Users load component reels into an automatic store through this sliding drawer, ten of which are built a year. Measured from the middle of its front face and its underside, two ball slides stand 480 mm apart, with M4 threads 19.8 mm up and 34, 45, 56, 190 and 318 mm back. Two reel stacks of 90 N each stand 100.4 mm left and right, 140 mm back. They are bolted from below through a steel strip, 464 x 46 x 4.76 mm, that lies across the drawer: one M4 in each stack's centre and three M3 evenly spaced on a 24 mm circle, one of them straight in front of the M4. A lock key needs two M4 holes 200 mm to the left, 328 and 342 mm back. A robot head sinks through the drawer within 111 mm of a vertical axis 321 mm back, its carrier reaching rearward; leave it at least 30 mm of air.

The drawer is a shallow tray that must be open where the head comes down. I make it from one 1.52 mm S235 sheet, laser-cut, folded and powder coated.

The sides are 39 mm high, which puts the slide screws at mid-height. They stand 480 mm apart outside, directly on the slides. The front has a 12 mm lip that stiffens the edge people pull, and rises to full height at its two ends.

The opening has a 158 mm radius about the head's axis and runs out through the rear edge, so the carrier passes too. That leaves 47 mm of air. It can't grow forward: its edge, 163 mm back, already meets the edge of the strip under the stacks. Beside it, 82 mm of floor remain on each side, enough for the lock key.

The strip carries the stacks' weight to the sides, so the floor can stay thin.

The model, in FreeCAD:

```python
"""Drawer. x = 0 is its middle and z = 0 its underside; y runs to the rear, and the front face stands at y = -286."""

import math
import FreeCAD as App
import Part
from FreeCAD import Vector

THIN = 1.52
BEND_R = {THIN: 1.6}
CLEAR = {3: 3.4, 4: 4.5}  # ISO 273 medium
TUBE = 28.575
MIDDLE = 1231
AXIS_Y = 35
FRONT_Y, BOX_HALF = -286, 240
SLIDE_L = 350
SLIDE_Y = FRONT_Y + 2
SLIDE_SCREWS = (32, 43, 54, 188, 316)
SLIDE_RISE = 40.5
DRAWER_Z, DRAWER_H, DRAWER_LIP, DRAWER_EAR, DRAWER_BAY = 1266, 39, 12, 9.5, 158
SPINDLE_R = 207
SPINDLE_ANGLE = 29
FOOT_SCREW = 4
SEAT_PCD = 24
SPINDLES = [(s * SPINDLE_R * math.sin(math.radians(SPINDLE_ANGLE)), AXIS_Y - SPINDLE_R * math.cos(math.radians(SPINDLE_ANGLE))) for s in (-1, 1)]
LOCK_AT = (-200, 113, 1276)
KEY_SCREWS = (42, 56)
CORNER_HOLE = (233, 8, 3.2)


def setback(t):
    """From the outside of a square bend to where its radius begins."""
    return BEND_R[t] + t


def outline(*corners):
    """A face through square corners (x, y, z) or (x, y, z, radius)."""
    points = [Vector(*c[:3]) for c in corners]
    bends = []
    for i, c in enumerate(corners):
        p, radius = points[i], c[3] if len(c) > 3 else 0
        a = (points[i - 1] - p).normalize()
        b = (points[(i + 1) % len(points)] - p).normalize()
        middle = p + (a + b) * (radius * (1 - math.sqrt(0.5)))
        bends.append((p + a * radius, middle, p + b * radius, radius))
    edges = []
    for i, (first, middle, last, radius) in enumerate(bends):
        edges.append(Part.LineSegment(bends[i - 1][2], first).toShape())
        if radius:
            edges.append(Part.Arc(first, middle, last).toShape())
    return Part.Face(Part.Wire(edges))


def holes(points, d, depth, direction):
    """Round holes, from the points into the work."""
    return [Part.makeCylinder(d / 2, depth, Vector(*p), direction) for p in points]


def seat_screws(at=(0, 0)):
    angles = [math.radians(a) for a in (0, 120, 240)]
    return [(at[0] + SEAT_PCD / 2 * math.sin(a), at[1] - SEAT_PCD / 2 * math.cos(a)) for a in angles]


back, start, end = setback(THIN), FRONT_Y + setback(THIN), SLIDE_Y + SLIDE_L
half = BOX_HALF - back - THIN
inner = BOX_HALF - THIN

# floor and side walls
tray = outline(
    (-BOX_HALF, end, DRAWER_H),
    (-BOX_HALF, end, 0, back),
    (BOX_HALF, end, 0, back),
    (BOX_HALF, end, DRAWER_H),
    (inner, end, DRAWER_H),
    (inner, end, THIN, BEND_R[THIN]),
    (-inner, end, THIN, BEND_R[THIN]),
    (-inner, end, DRAWER_H),
).extrude(Vector(0, start + THIN - end, 0))

# front lip, with the strip of floor that carries it
lip = outline(
    (-half, start + THIN, 0),
    (-half, FRONT_Y, 0, back),
    (-half, FRONT_Y, DRAWER_LIP),
    (-half, FRONT_Y + THIN, DRAWER_LIP),
    (-half, FRONT_Y + THIN, THIN, BEND_R[THIN]),
    (-half, start + THIN, THIN),
).extrude(Vector(2 * half, 0, 0))

ears = [
    Part.makeBox(DRAWER_EAR, THIN, DRAWER_H - back - THIN, Vector(x, FRONT_Y, back + THIN))
    for x in (-BOX_HALF, BOX_HALF - DRAWER_EAR)
]
drawer = tray.multiFuse([lip] + ears).removeSplitter()

# bay for the manipulator
left, right = Vector(-DRAWER_BAY, AXIS_Y, 0), Vector(DRAWER_BAY, AXIS_Y, 0)
rear = Vector(0, DRAWER_BAY, 0)
bay = Part.Face(Part.Wire([
    Part.Arc(left, Vector(0, AXIS_Y - DRAWER_BAY, 0), right).toShape(),
    Part.LineSegment(right, right + rear).toShape(),
    Part.LineSegment(right + rear, left + rear).toShape(),
    Part.LineSegment(left + rear, left).toShape(),
])).extrude(Vector(0, 0, THIN))

down = Vector(0, 0, -1)
x, z, d = CORNER_HOLE
slide_z = MIDDLE + TUBE / 2 + SLIDE_RISE - DRAWER_Z
cuts = [bay]
cuts += holes([(-x, FRONT_Y, z), (x, FRONT_Y, z)], d, THIN, Vector(0, 1, 0))
cuts += holes([(*p, THIN) for at in SPINDLES for p in seat_screws(at)], CLEAR[3], THIN, down)
cuts += holes([(*p, THIN) for p in SPINDLES], CLEAR[FOOT_SCREW], THIN, down)
cuts += holes([(LOCK_AT[0], y, THIN) for y in KEY_SCREWS], CLEAR[4], THIN, down)
cuts += holes([(BOX_HALF, SLIDE_Y + y, slide_z) for y in SLIDE_SCREWS], CLEAR[4], 2 * BOX_HALF, Vector(-1, 0, 0))

result = drawer.cut(cuts).removeSplitter()
Part.show(result)
```
